Job: close the side of a gear case where the output shaft comes out, and carry that shaft's bearing. All depths are from the joint face, outward positive.

The case offers a 108 bore, 12 mm deep, a flat pad 142 across, and six M8 threads on a 126 circle, two level with the shaft. A 0.5 mm shim lies in the joint and will be changed now and then.

The bearing cup is 62 across and 14 wide, with a smallest bore of 50; its back belongs at +7.8. It is pressed in and must come out again. The shaft is 30 across here and turns at 175 rpm in a 30 x 45 x 7 lip seal. A sprocket hub may start at +25.5.

The bearing pushes sideways with up to 3.7 kN and outward with about 1.2 kN, and 1.5 times that in a jam. Oil at about 100 °C stands above the bearing. We make 2,000 reducers a year, with one each.

The side load has to pass from cup to case without leaning on the bolts, so the cover centres on a 107.9 spigot, 9 long. It is a grey iron sand casting. Spigot, cup seat and seal bore are turned in one chucking, to share an axis.

The cup seat is 61.98 across, for a light press, and ends at 7.8. Behind it a 55 mm pocket bares the inner edge of the cup's back, so that a puller can catch it. The seal's 45 mm bore goes through the last 8 mm of the nose, which ends at 19.5 and clears the sprocket.

A dome joins the nose to a 4 mm rim, 141 across. Six raised seats give the bolt heads flat ground at 7 mm. A cast trough takes out iron between the bearing hub and the spigot, which carries an O-ring.

Two notches in the joint face take a screwdriver when the shim is changed.

CAD program (OpenSCAD, mm):

```openscad
// Open cover.

$fn = 192;

WIDTH = 94;
PAD_H = 3;
SIDE = WIDTH / 2;
PAD = SIDE + PAD_H;
COVER_BORE = 108;
LEAD_IN = 1.5;
SPIGOT_LENGTH = 9;
GLAND_DEPTH = 1.6;
GLAND_WIDTH = 2.8;
GLAND_Z = -4;
SPIGOT_PLAY = 0.1;
BOLT_HOLE = 9;
COVER_D = 141;
RIM_T = 4;
BRIM_D = 103;
BRIM_T = 5.2;
NOSE_D = 62;
COVER_H = 19.5;
COVER_PCD = 126;
COVER_BOLTS = 6;
SEAT_W = 18;
SEAT_Z = 7;
TROUGH_IN = 73;
TROUGH_OUT = 96;
TROUGH_Z = -1;
POCKET_D = 55;
POCKET_Z = 11.5;  // the pocket bares the cup's back for a puller
// two notches in the joint face take a screwdriver
PRY_W = 10;
PRY_DEPTH = 1.5;
PRY_R = 66;
PRY_ANGLE = 47;
OUTPUT_SEAL = [30, 45, 7];
OUTPUT_BEARING = [30, 62, 17.25, 16, 14, 50, 14];  // 30206
// the cones' mean grip on m5 seats, and the output cups' in N7; each shaft's play
PRESS = 0.02;
END_PLAY = 0.06;
CONE_Y = 41;  // the shoulders that the output cones stand against
SHIM_T = 0.5;
CUP_SEAT_Z = CONE_Y + OUTPUT_BEARING[2] + END_PLAY / 2 - PAD - SHIM_T;
eps = 0.01;

// The arc of radius r that rounds corner p between its neighbours a and b.
function fillet(a, p, b, r) =
    let (
        u = (a - p) / norm(a - p),
        v = (b - p) / norm(b - p),
        half = acos(u * v) / 2,
        centre = p + (u + v) / norm(u + v) * r / sin(half),
        from = p + u * r / tan(half) - centre,
        start = atan2(from[1], from[0]),
        turn = (180 - 2 * half) * sign(cross(v, u)),
        steps = ceil(abs(turn) / 4)
    )
    [for (k = [0 : steps])
        let (angle = start + turn * k / steps)
        centre + r * [cos(angle), sin(angle)]];

// A solid turned round the z axis, from the corners of its half section as [diameter, z]; a third number rounds the corner.
module turned(points) {
    n = len(points);
    corners = [for (p = points) [p[0] / 2, p[1]]];
    rotate_extrude()
        polygon([for (i = [0 : n - 1])
            each len(points[i]) == 3
                ? fillet(corners[(i + n - 1) % n], corners[i], corners[(i + 1) % n], points[i][2])
                : [corners[i]]]);
}

// A slot along x, twice as long as it is wide, that narrows upward by the taper angle.
module slot(width, height, taper = 0) {
    hull()
        for (x = [-width / 2, width / 2])
            translate([x, 0, 0])
                cylinder(h = height, d1 = width, d2 = width - 2 * height * tan(taper));
}

// The radius at which a bore's 30 degree lead-in opens.
function seat_mouth(bore) = bore / 2 + LEAD_IN * tan(30);

// The corners of a spigot with its O-ring groove, from the joint face to its end.
function spigot(bore) =
    let (
        d = bore - SPIGOT_PLAY,
        root = bore - 2 * GLAND_DEPTH,
        top = GLAND_Z + GLAND_WIDTH / 2,
        low = GLAND_Z - GLAND_WIDTH / 2
    )
    [[d, eps], [d, top], [root, top], [root, low], [d, low], [d, 0.5 - SPIGOT_LENGTH], [d - 1, -SPIGOT_LENGTH]];

module dome() {
    turned([
        [0, 0], [COVER_D + 6, 0], [COVER_D + 6, RIM_T],
        [BRIM_D, BRIM_T, 20], [NOSE_D, COVER_H, 22], [0, COVER_H]
    ]);
}

// The dome with its raised bolt seats, from the joint face outward.
module cover_body() {
    intersection() {
        union() {
            dome();
            for (k = [0 : COVER_BOLTS - 1])
                rotate(360 * k / COVER_BOLTS)
                    translate([COVER_PCD / 2 - SEAT_W / 2, 0, RIM_T - 1])
                        slot(SEAT_W, SEAT_Z - RIM_T + 1, taper = 15);
        }
        cylinder(h = 3 * COVER_H, d = COVER_D, center = true);
    }
}

// The as-cast trough round the bearing hub and the pocket behind the bearing cup
module cover_hollows() {
    low = -2 * SPIGOT_LENGTH;
    turned([[TROUGH_IN - 2, low], [TROUGH_IN, TROUGH_Z, 3], [TROUGH_OUT, TROUGH_Z, 3], [TROUGH_OUT + 2, low]]);
    turned([[0, low], [POCKET_D + 2, low], [POCKET_D, POCKET_Z, 3], [0, POCKET_Z]]);
}

module cup_seat() {
    cup = OUTPUT_BEARING[1] - PRESS;
    end = -SPIGOT_LENGTH;
    turned([
        [0, end - eps], [cup + 1 + 2 * eps, end - eps], [cup, end + 0.5],
        [cup, CUP_SEAT_Z], [0, CUP_SEAT_Z]
    ]);
}

module bolt_holes() {
    for (k = [0 : COVER_BOLTS - 1])
        rotate(360 * k / COVER_BOLTS)
            translate([COVER_PCD / 2, 0, 0])
                cylinder(h = 2 * COVER_H, d = BOLT_HOLE, center = true);
}

module notches() {
    for (angle = [PRY_ANGLE, PRY_ANGLE + 180])
        rotate(angle)
            translate([PRY_R + PRY_W, 0, -eps])
                slot(PRY_W, PRY_DEPTH + eps);
}

module make_closed_cover() {
    difference() {
        union() {
            cover_body();
            turned(concat([[0, eps]], spigot(COVER_BORE), [[0, -SPIGOT_LENGTH]]));
        }
        cover_hollows();
        cup_seat();
        bolt_holes();
        notches();
    }
}

// The seal's bore with its lead-in, from the pocket out through the nose.
module seal_bore() {
    bore = OUTPUT_SEAL[1];
    turned([
        [0, 0], [bore, 0], [bore, COVER_H - LEAD_IN],
        [2 * (seat_mouth(bore) + eps * tan(30)), COVER_H + eps], [0, COVER_H + eps]
    ]);
}

difference() {
    make_closed_cover();
    seal_bore();
}
```
